Coarse focusing on this microscope is done with a large knob on either side of the stand, and a smaller fine knob sits outside each. The coarse knob is the subject here: 4,000 a year, the same for left and right.

Distances x in mm, outwards from the microscope's middle:
- The stand's side is at about x = 34.5. A bearing of 16 mm diameter stands out of it to x = 40, followed by a 0.5 mm washer. The knob should hide both.
- Shaft: a knurled seat of 7.49 mm from a step at x = 40.5 to x = 52, then a taper to its end at x = 53. The knob is pressed on.
- A 4 mm shaft for the fine knob passes through the middle and turns independently.
- The fine knob's spacer, 8 mm across, presses on the coarse knob's outer face at x = 59.5 with 10 N.
- Torque: up to 0.34 N m when forced at an end stop.
- Wiped with 70% ethanol.

I size the knob for the fingers. At 56.5 mm diameter even the 0.34 N m at an end stop takes only 340 / 28 = 12 N at the rim.

It is a cup moulded in ABS, with walls of mostly 2.5 to 3 mm that cool evenly. Its open side starts at x = 36, about 1.5 mm from the stand, and covers the bearing's end. The effect of ethanol on the ABS is to be tested.

The hub stands back inside the cup and meets the shaft's step at x = 40.5. Its bore is 7.4 mm, so the 7.49 mm knurl presses in. Forced at a stop, the joint carries 340 / (3.7 x 270 mm²), about 0.34 MPa of shear. The hub is cored small and then drilled, since a drafted bore would grip at one end only.

Beyond the shaft's end the hole narrows to 4.4 mm. The fine shaft passes freely, and enough face is left for the spacer.

The 72 flutes are 0.55 mm deep and lean with the 2 degree draft, so the mould needs no slides.

CAD program (build123d, mm):

```python
"""Coarse knob. Z runs outwards along the shaft from the open side: z = 0 is x = 36."""

from build123d import *

BUSH_END = 40
COARSE_X = 36
SHIM_T = 0.5
COARSE_L = 23.5
CUT = Mode.SUBTRACT
UP = (Align.CENTER, Align.CENTER, Align.MIN)


def up(z):
    return Pos(0, 0, z)


def spin(angle):
    return Rot(0, 0, angle)


def turned(*profile, mode=Mode.ADD):
    """Revolves a closed outline of (diameter, height) about Z."""
    with BuildSketch(Plane.XZ) as half:
        Polygon(*[(d / 2, z) for d, z in profile], align=None)
    revolve(half.sketch, Axis.Z, mode=mode)


def flutes(count, d, width, z0, z1, lean=2):
    with Locations(*[spin(360 * (k + 0.5) / count) * Pos(d / 2, 0) * Rot(0, -lean, 0) * up(z0) for k in range(count)]):
        Cylinder(width / 2, z1 - z0, align=UP, mode=CUT)


hub = BUSH_END + SHIM_T - COARSE_X
with BuildPart() as p:
    turned((51, 0), (56.5, 0), (55.1, 20), (53, 21), (41, 21), (37, COARSE_L), (4.6, COARSE_L), (4.4, 19), (7.4, 18), (7.4, hub), (13, hub), (13.6, 21), (35.5, 21), (39.5, 18.5), (49.7, 18.5))
    flutes(72, 56.7, 1.3, -1, 22)

result = p.part
```
